Under the nut that holds a mine robot's track sprocket on its shaft, something must carry the nut's force to the sprocket's hub. Eighty a year. Heights are from the hub's outer face, in mm.

- Hub: bore 45, with an open keyway, 14 wide, that reaches 26.3 from the axis. Its face is flat out to 74 across.
- Shaft: ends 1 below the hub's face. An M20 stud goes on from there, with full thread from 4 to 31.
- Nut: M20 with a nylon insert, 30 across flats and 24 high. It must sit wholly on full thread.
- Load: about 10 kN from tightening, and 2.5 kN more when the robot skids round.
- Mud and water.

The nut is narrower than the hub's bore, so this washer is a small bridge and works in bending. It is 58 across. Its seat reaches 28.5 mm from the axis, past the keyway's corners at 27.2, so it rests on an unbroken ring of the hub.

Thickness has two limits. The nut needs at least 4 mm to reach full thread, and no more than 7 to stay on it. I take 6. With 12.5 kN acting about 13.4 mm inside the support, the ring's moment is 12,500 × 13.4 / 2π = 26.7 N m. Over a section 18.75 × 6 that makes about 240 MPa on average, which C45 bears. At 4 mm the same sum gives 534 MPa, and the washer would dish.

The bore is 20.5, close enough to centre on the stud. It is turned from bar, with a 1.5 mm chamfer on the outer edge, and nickel-plated against rust.

The model, in build123d:

```python
"""End washer."""

import math
from build123d import *

CHAMFER = 0.5
END_WASHER = [(20.5, 0), (58, 0), (58, 6, 1.5), (20.5, 6)]


def outline(corners):
    """A face through corners (x, y); a third value chamfers that corner, or rounds it if it is negative."""
    points, runs = [Vector(c[:2]) for c in corners], []
    for k, (corner, p) in enumerate(zip(corners, points)):
        size = corner[2] if len(corner) > 2 else 0
        back, ahead = (points[k - 1] - p).normalized(), (points[(k + 1) % len(points)] - p).normalized()
        half = math.radians(back.get_angle(ahead)) / 2
        leg = size if size >= 0 else -size / math.tan(half)
        crown = [p - (back + ahead).normalized() * size * (1 / math.sin(half) - 1)] if size < 0 else []
        runs.append([p + back * leg, *crown, p + ahead * leg] if size else [p])
    edges = []
    for run, following in zip(runs, runs[1:] + runs[:1]):
        if len(run) > 1:
            edges.append(Edge.make_three_point_arc(*run) if len(run) == 3 else Edge.make_line(*run))
        edges.append(Edge.make_line(run[-1], following[0]))
    face = Face(Wire(edges))
    return face if face.normal_at().Z > 0 else -face


def section(corners, edge=CHAMFER):
    """Half the section of a turned piece, from corners (diameter, z) that run anticlockwise; square outer corners are chamfered."""
    points, out = [Vector(c[0] / 2, c[1]) for c in corners], []
    for k, (corner, p) in enumerate(zip(corners, points)):
        a, b = p - points[k - 1], points[(k + 1) % len(points)] - p
        square = p.X > 0 and a.normalized().cross(b.normalized()).Z > 0.999
        out.append((p.X, p.Y, corner[2] if len(corner) > 2 else min(edge, 0.3 * a.length, 0.3 * b.length) * square))
    return Plane.XZ * outline(out)


def turned(corners, edge=CHAMFER, mode=Mode.ADD):
    revolve(section(corners, edge), Axis.Z, mode=mode)


corners = END_WASHER
edge = CHAMFER

with BuildPart() as piece:
    turned(corners, edge)

result = piece.part
```
